A drone's motor needs a fixed cover that keeps fingers and grass off its spinning bell but lets cooling air in. Sizes are from the rotor axis, and from the floor (z).

- The bell is 25 across and ends at z 153. Above it a neck, 8 across and widening to 10 at z 156.7, carries the propeller, whose hub starts at z 157.5.
- The body's top skin has a 33.9 mm hole, with its underside at z 138.6. Three webs below, at z 137.4, press the cover up against it.
- A fourth web, 0.9 thick and 45° from the arm, rises to z 138.2 and must set the cover's angle.
- A guard's collar stands round it from radius 17.4, z 140 to 149.3.
- The motor sheds 5.3 W at its rated torque.
- Outdoor use, 200,000 a year.

The gap between webs and skin is 1.2 mm, so a flange of that thickness and 36 mm across traps the cover without screws. A slot 1.3 mm wide in the flange takes the raised web.

The can is 32.5 mm across at the top, with 0.9 mm walls. That leaves 2.8 mm round the bell, and the 1.5° of draft still clears the guard's collar by at least 0.7 mm. The top lies at z 156.2, which is 1.3 mm under the propeller's hub, and a 12 mm eye clears the neck.

For the motor's heat, five windows open the top between radii 8 and 13.8 mm, some 290 mm² in all. The bars between them are 2.5 mm wide at their narrowest.

I mould it in ASA for the sun. The tool parts at the flange, so two plates do and the edge gate is hidden under the skin.

The model, in FreeCAD:

```python
"""Motor cover."""

from math import cos, radians, sin, tan
import FreeCAD as App
import Part
from FreeCAD import Vector

TOP_WALL = 1.4
TOP_Z = 140
CEILING_Z = TOP_Z - TOP_WALL
MOTOR_HOLES = [(8, 45), (6, 135), (8, 225), (6, 315)]  # radius, angle: the standard M2 pattern of 12 and 16 mm
COVER_D = 32.5
COVER_TOP = 156.2
COVER_FOOT = CEILING_Z - 1.2
COVER_WALL = 0.9
COVER_DRAFT = 1.5
COVER_FLANGE_D = 36
COVER_EYE_D = 12
VENTS, VENT_RADII, VENT_ANGLE = 5, (8, 13.8), 54

ORIGIN, AXIS_Z = Vector(0, 0, 0), Vector(0, 0, 1)


def slope(angle):
    return tan(radians(angle))


def polar(r, angle, z):
    return Vector(r * cos(radians(angle)), r * sin(radians(angle)), z)


def rims(shape, radius, z):
    """The circular edges of this radius at height z."""
    return [e for e in shape.Edges if isinstance(e.Curve, Part.Circle)
            and abs(e.Curve.Radius - radius) < 1e-4 and abs(e.Curve.Center.z - z) < 1e-4]


r, (r0, r1) = COVER_D / 2, VENT_RADII
grow = lambda z: (COVER_TOP - z) * slope(COVER_DRAFT)

wall = [(COVER_EYE_D / 2, COVER_TOP), (COVER_EYE_D / 2, COVER_TOP - COVER_WALL), (r - COVER_WALL, COVER_TOP - COVER_WALL), (r - COVER_WALL + grow(COVER_FOOT), COVER_FOOT),
        (COVER_FLANGE_D / 2, COVER_FOOT), (COVER_FLANGE_D / 2, CEILING_Z), (r + grow(CEILING_Z), CEILING_Z), (r, COVER_TOP)]
profile = Part.makePolygon([Vector(x, 0, z) for x, z in wall + wall[:1]])
cover = Part.Face(profile).revolve(ORIGIN, AXIS_Z, 360)
cover = cover.makeFillet(1.1, rims(cover, r, COVER_TOP))
cover = cover.makeFillet(0.4, rims(cover, r - COVER_WALL, COVER_TOP - COVER_WALL))

z, half = COVER_TOP - COVER_WALL - 1, VENT_ANGLE / 2
vent = Part.Wire([
    Part.Arc(polar(r0, -half, z), polar(r0, 0, z), polar(r0, half, z)).toShape(),
    Part.LineSegment(polar(r0, half, z), polar(r1, half, z)).toShape(),
    Part.Arc(polar(r1, half, z), polar(r1, 0, z), polar(r1, -half, z)).toShape(),
    Part.LineSegment(polar(r1, -half, z), polar(r0, -half, z)).toShape(),
])
window = Part.Face(vent).extrude(Vector(0, 0, COVER_WALL + 2))
window = window.makeFillet(0.8, [e for e in window.Edges if e.BoundBox.ZLength > 1])
for i in range(VENTS):
    cover = cover.cut(window.rotated(ORIGIN, AXIS_Z, 180 + i * 360 / VENTS))

# key slot
key = Part.makeBox(6, 1.3, CEILING_Z - 0.3 - (COVER_FOOT - 1), Vector(r - 3, -0.65, COVER_FOOT - 1))
cover = cover.cut(key.rotated(ORIGIN, AXIS_Z, MOTOR_HOLES[0][1]))

result = cover
Part.show(result)
```
